- Bearing between a faucet's turning spigot and the fixed nut round it. One sits at each end of the nut, facing inward.
- Datum: the bush's outer end, with depth measured into the nut.
- The spigot's journal is 16 mm. A 17.6 mm land begins 6.1 mm in, and one of the two bushes must be pushed over that land to reach its place.
- Against the outer end stands the spigot's 19 mm shoulder at the top, which brings the weight, and at the bottom a snap ring of 1.6 mm wire on the journal, which brings the lift.
- The nut's bore is 18 mm. Toward the datum it opens in a cone, 30° to the axis, from 18 mm at 1.84 mm depth to 19.4 mm at 0.63 mm. At the nut's lower end the cone lies 0.3 mm deeper, as end play.
- Each bush carries 920 N sideways when a pot hangs on the spout, and holds the spout's weight or its lift endwise.
- Slow swinging, many times a day, in water up to 60 °C. Brass must not rub on brass.
- 40,000 a year.

Acetal runs well on brass in water and moulds to size, so the bush is injection-moulded.

The sleeve is 17.9 mm outside and 16 mm inside, 6 mm long. Its full cylinder is about 3.6 mm, so 920 N gives 920 / (16 × 3.6) = 16 MPa, which acetal bears at this slow movement. A 30° cone grows out to a 19.2 mm head and sits in the nut's cone. That takes the endwise load without a separate thrust washer.

A 1.5 mm slit runs the whole length. It lets the ring spring open over the 17.6 mm land and close on the journal. The inner end is bevelled to enter the bore. One shape serves both ends, turned over.

The part in FreeCAD (millimetres):

```python
"""Swivel bush."""

from math import radians, tan

import FreeCAD as App
import Part
from FreeCAD import Vector

edge = 0.5
play = 0.1
swivel_bore = 18
cone_angle = 30
bush_h = 6
bush_head_d = 19.2
bush_rim = 0.8
bush_slit = 1.5
journal_d = 16


def half(*points):
    """Half section through (diameter, z) points."""
    corners = [Vector(0, -d / 2, z) for d, z in points]
    return Part.Face(Part.makePolygon(corners + corners[:1]))


def cone_drop(d):
    """How far a swivel cone has come in from the back of its bush, where it is d across."""
    return bush_rim + (bush_head_d - d) / 2 / tan(radians(cone_angle))


sleeve_d = swivel_bore - play
bush = half(
    (journal_d, 0),
    (bush_head_d, 0),
    (bush_head_d, bush_rim),
    (sleeve_d, cone_drop(sleeve_d)),
    (sleeve_d, bush_h - edge),
    (sleeve_d - edge, bush_h),
    (journal_d, bush_h),
).revolve(Vector(0, 0, 0), Vector(0, 0, 1), 360)

slit = Part.makeBox(
    bush_slit, journal_d, bush_h, Vector(-bush_slit / 2, -journal_d, 0)
)

result = bush.cut(slit)
Part.show(result)
```
